Supply and signal wires leave a drone's carbon arm through a window in its underside and drop into the controller case below. Protect them from the cut edge, and keep water out of the joint.

Datum: the tube's axis. The tube is 40 mm outside and 36 inside. The window is 34 mm along the arm and 22 mm across, with 8 mm corner radii. Under the tube lies a metal plate, its faces 21.5 and 24 mm below the axis. Its opening lines up with the window and tapers from 34.3 × 22.3 mm at the top to almost 34 × 22 at the bottom. Two 10 AWG wires and a few thin ones pass.

It is fitted from below, before the wires. Vibration, rain, 0 to 40 °C. 80,000 a year.

Cut carbon is as sharp as a file, so the lining has to cover the full wall thickness and stay there. I press it in EPDM as a short oval sleeve with a flange.

The sleeve is 34 × 22 mm outside, the size of the window, with a wall of about 1.5 mm. That leaves roughly 31 × 19 mm for the wires. It passes the plate and the tube's wall, and its top is curved to a 34 mm cylinder, so it stands 1 mm proud of the bore everywhere and no wire can reach the edge.

The flange is 38 × 26 mm and 1.5 mm thick. It stops against the plate's underside, where it is glued and closes the joint with the plate. The joint with the tube takes sealant: the draft leaves the sleeve 0.04 to 0.1 mm clear of the window on every side, and without it rain that lies between tube and plate can creep through there into the arm and the case. So a 2 mm bead goes round the window's lower edge, laid through the plate's opening just before the sleeve is pushed in. It is pressed outward under the tube, so that part of it stays there round the sleeve while the rest is dragged up into the gap. What comes out over the sleeve's top is wiped off before the wires go in. Sleeve and hole have 0.6° of draft for the press mould.

The model, in FreeCAD:

```python
"""Window grommet."""

import math

import FreeCAD as App
import Part
from FreeCAD import Vector

TUBE_BORE = 36


def tan(angle):
    return math.tan(math.radians(angle))


WIRE_WINDOW = (-178, -144, 11)
WINDOW_R = 8


def wire_window(z, more=0):
    start, end, half = WIRE_WINDOW
    x0, x1, y0, y1 = start - more, end + more, -half - more, half + more
    r = WINDOW_R + more
    m = r * (1 - math.sqrt(0.5))  # from a corner's sides to the middle of its arc

    def line(a, b):
        return Part.LineSegment(Vector(*a, z), Vector(*b, z)).toShape()

    def arc(a, b, c):
        return Part.Arc(Vector(*a, z), Vector(*b, z), Vector(*c, z)).toShape()

    return Part.Wire([
        line((x0 + r, y0), (x1 - r, y0)),
        arc((x1 - r, y0), (x1 - m, y0 + m), (x1, y0 + r)),
        line((x1, y0 + r), (x1, y1 - r)),
        arc((x1, y1 - r), (x1 - m, y1 - m), (x1 - r, y1)),
        line((x1 - r, y1), (x0 + r, y1)),
        arc((x0 + r, y1), (x0 + m, y1 - m), (x0, y1 - r)),
        line((x0, y1 - r), (x0, y0 + r)),
        arc((x0, y0 + r), (x0 + m, y0 + m), (x0 + r, y0)),
    ])


def pad(more, z0, z1, draft=1):
    """A solid on the window's outline at z0 that narrows toward z1 by its draft."""
    inset = abs(z1 - z0) * tan(draft)
    return Part.makeLoft([wire_window(z0, more), wire_window(z1, more - inset)], True, True)


CASE_TOP = -24
GROMMET_FOOT = CASE_TOP - 1.5


def make_window_grommet():
    """Lines the cut carbon edge, and seals the tube to the plate under it.

    The origin is on the tube's axis, 161 mm along it from the window's middle; z points up.
    """
    part = pad(2, GROMMET_FOOT, CASE_TOP)
    part = part.fuse(pad(0, CASE_TOP, -12, 0.6))  # set in sealant, which fills the gap that the draft leaves in the window
    part = part.cut(pad(-1.5, -12, GROMMET_FOOT, 0.6))
    start, end = WIRE_WINDOW[0] - 1, WIRE_WINDOW[1] + 1
    part = part.cut(Part.makeCylinder((TUBE_BORE - 2) / 2, end - start, Vector(start, 0, 0), Vector(1, 0, 0)))
    return part.removeSplitter()


result = make_window_grommet()
Part.show(result)
```
